Staff turn a C-arm by hand and need something to grip along its flanks, two on each side. Positions are from the C's centre, heights from its flat flank.

Each grip has two fixing holes of 6.6 mm in the flank, at radius 573.4 and 66 degrees apart. The wall there is 6 mm thick, and screws can be put in only from inside the C's track. A scale 1 mm thick is glued to the flank under the grip, with 15 mm holes where feet pass through it. The carrier passes close by beyond radius 595, and a hose hangs 110 mm off the flank, so stay clear of both.

Gloved fingers must fit behind it anywhere along its length. Somebody will pull with 300 N in the middle. It is wiped with disinfectant many times a day, and we need 400 a year.

A round bar bent to the C's own curve gives a long grip beside the track. I take 14 mm stainless bar, polished, since paint would wear off under hands and disinfectant.

The bar follows radius 573 over 62 degrees, so its outer edge stays at 580 and passes inside the carrier. Its middle stands 42 mm off the flank. Over the scale that leaves 34 mm behind it for a gloved hand, and it ends well short of the hose.

Both ends turn down in 20 mm bends and meet the flank squarely over the holes. Each has a blind M6 thread, 12 mm deep, for a screw from inside the track, so no fixing shows.

The feet are 625 mm apart. If the ends gave no stiffness at all, 300 N in the middle would bend the bar with 47 N m, or 174 MPa, still below the 205 MPa yield of 304.

CAD program (OpenSCAD, mm):

```openscad
// Hand rail.

$fn = 96;

C_W = 100;
TRACK_W = 88;
GRIP_R = 573;
GRIP_D = 14;
GRIP_OFF = 42;
GRIP_SPAN = 62;
SIDES = [-1, 1];

PITCH = 1;  // M6
SCREW_D = 6;
SCREW_LENGTH = 16;

GRIP_BEND = 20;
SIDE_WALL = (C_W - TRACK_W) / 2;
GRIP_FOOT = [norm([GRIP_R, GRIP_BEND]), GRIP_SPAN / 2 + atan(GRIP_BEND / GRIP_R)];  // radius, and angle from the rail's middle

a = GRIP_SPAN / 2;
arc_step = 0.5;
bend_step = 3.75;

// A blind tapped hole up from the origin: depth at core diameter; tap: length of thread.
module thread(d, tap, pitch) {
    r = d / 2;
    core = (d - pitch) / 2;
    depth = tap + 3 * pitch;
    over = 0.6;
    rotate_extrude()
        polygon([
            [0, -over], [r, -over], [r, tap], [core, tap],
            [core, depth], [0, depth + core * tan(31)]
        ]);
}

// The bar's section at an angle along the rail, turned down into an end bend and lowered by drop.
function section(turn, bend = 0, drop = 0) = [
    for (k = [0 : $fn - 1])
        let (
            p = 360 * k / $fn,
            x = GRIP_R + GRIP_D / 2 * cos(p),
            q = GRIP_BEND + GRIP_D / 2 * sin(p),
            y = q * sin(bend)
        )
        [
            x * cos(turn) - y * sin(turn),
            x * sin(turn) + y * cos(turn),
            GRIP_OFF - GRIP_BEND + q * cos(bend) - drop
        ]
];

// A solid skinned over sections of n points each.
module skin(sections) {
    n = len(sections[0]);
    last = len(sections) - 1;
    polyhedron(
        points = [for (s = sections) each s],
        faces = [
            [for (k = [n - 1 : -1 : 0]) k],
            [for (k = [0 : n - 1]) last * n + k],
            for (i = [0 : last - 1], k = [0 : n - 1])
                let (j = (k + 1) % n)
                each [
                    [i * n + k, i * n + j, (i + 1) * n + j],
                    [i * n + k, (i + 1) * n + j, (i + 1) * n + k]
                ]
        ],
        convexity = 6
    );
}

module bar() {
    leg = GRIP_OFF - GRIP_BEND;
    skin([
        section(-a, -90, leg),
        for (b = [-90 : bend_step : -bend_step]) section(-a, b),
        for (t = [-a : arc_step : a]) section(t),
        for (b = [bend_step : bend_step : 90]) section(a, b),
        section(a, 90, leg)
    ]);
}

difference() {
    bar();
    for (s = SIDES)
        rotate([0, 0, s * GRIP_FOOT[1]])
            translate([GRIP_FOOT[0], 0, 0])
                thread(SCREW_D, SCREW_LENGTH - SIDE_WALL + 2 * PITCH, PITCH);
}
```
